The bar takes 100 A from a wire terminal down to the clip on a fuse's upper cap. Put the datum at the bar's upper tip, on the face that the wire presses.

A terminal cage, 10.4 mm wide inside, surrounds the first 10 mm, which must be straight and vertical. An M5 screw pushes on the front face, 5 mm below the tip, and clamps the wire against the rear face with about 3 kN.

The clip is a 12 mm wide strip whose flat back leans 20°, its top forward. The centre of the back's front face is 28.9 mm below the datum and 1.7 mm in front of it. The bar is joined to that face over the full 12 mm. The swinging fuse carrier leaves 3.3 mm of room in front of it.

The housing is closed, so keep losses low. 120,000 a year.

A 10 x 3 mm copper strip gives 30 mm², or 3.3 A/mm². It fits the 10.4 mm cage and the 3.3 mm gap at the carrier. About 37 mm of it has 21 µΩ, which loses 0.2 W at 100 A. Silver on the surface keeps both joints good.

One 20° bend looks sufficient, but the centre lines of the two ends cross inside the 12 mm lap with the clip, where the bar has to be flat. So the bar makes a jog. Below the terminal it bends 35° forward, then 55° back, and so comes onto the clip's plane above the lap. That leaves 12.8 mm straight at the top for the cage and just over 12 mm flat at the bottom for the joint.

Both bends have a 3 mm inside radius, one thickness, which copper takes without cracking. A progressive die blanks and bends the bar in one run.

The model, in CadQuery:

```python
"""Upper bar, drawn from the side where it stands in the holder.

X is the holder's y, 0 at the rail's face and negative to the front; Y is its height z.
The brief's datum, the tip's rear edge, is at X -15.3, Y 113.5, and the width is centred on Z 0.
"""

from math import atan2, cos, degrees, radians, sin
import cadquery as cq

HEIGHT = 117
ENTRY = (-15.3, -5)
PIVOT = (-37, 46.5)
TILT = 20
FUSE_U = 15.5
CRADLE_R = 13
TAIL_T, TAIL_W, TAIL_R, TAIL_IN = 3, 10, 3, 3.5  # 3.3 A/mm2
TAIL_Y = ENTRY[0] - TAIL_T  # flush with the entry, so that a stiff wire lies flat on the tail
CLIP_T = 1.2
CLIP_W = 12
REACH = CRADLE_R + 0.3 + TAIL_T + CLIP_T  # from the fuse's axis to a clip's back
UPPER_AT = 29  # along the fuse
UPPER_BENDS = (99.3, 38)  # z of the bar's first bend, w of its second


def leaning(u, w):
    """A point of the carrier as (y, z)."""
    c, s = cos(radians(TILT)), sin(radians(TILT))
    return PIVOT[0] + u * c - w * s, PIVOT[1] + u * s + w * c


def side(path, headings, off):
    """Corners of one side of a bent strip, off to the left of its middle line."""
    points = []
    for (x, y), before, after in zip(path, headings[:1] + headings, headings + headings[-1:]):
        normal = radians((before + after) / 2 + 90)
        length = off / cos(radians(after - before) / 2)
        points.append((x + length * cos(normal), y + length * sin(normal)))
    return points


# middle line of the bar, from its tip in the cage to the end at its clip
z, w = UPPER_BENDS
y, u = TAIL_Y + TAIL_T / 2, FUSE_U + REACH - CLIP_T - TAIL_T / 2
bend = leaning(u, w)
path = [(y, HEIGHT - TAIL_IN), (y, z), bend, leaning(u, UPPER_AT - CLIP_W / 2)]
headings = [-90, degrees(atan2(bend[1] - z, bend[0] - y)), TILT - 90]

left = side(path, headings, TAIL_T / 2)
right = side(path, headings, -TAIL_T / 2)


def corners(*points):
    """Selector of the two bend edges through the given points of the section."""
    a, b = (cq.selectors.NearestToPointSelector((*p, 0)) for p in points)
    return a + b


# the first bend turns right, the second left
result = (
    cq.Workplane("XY")
    .polyline(left + right[::-1])
    .close()
    .extrude(TAIL_W / 2, both=True)
    .edges(corners(right[1], left[2]))
    .fillet(TAIL_R)
    .edges(corners(left[1], right[2]))
    .fillet(TAIL_R + TAIL_T)
)
```
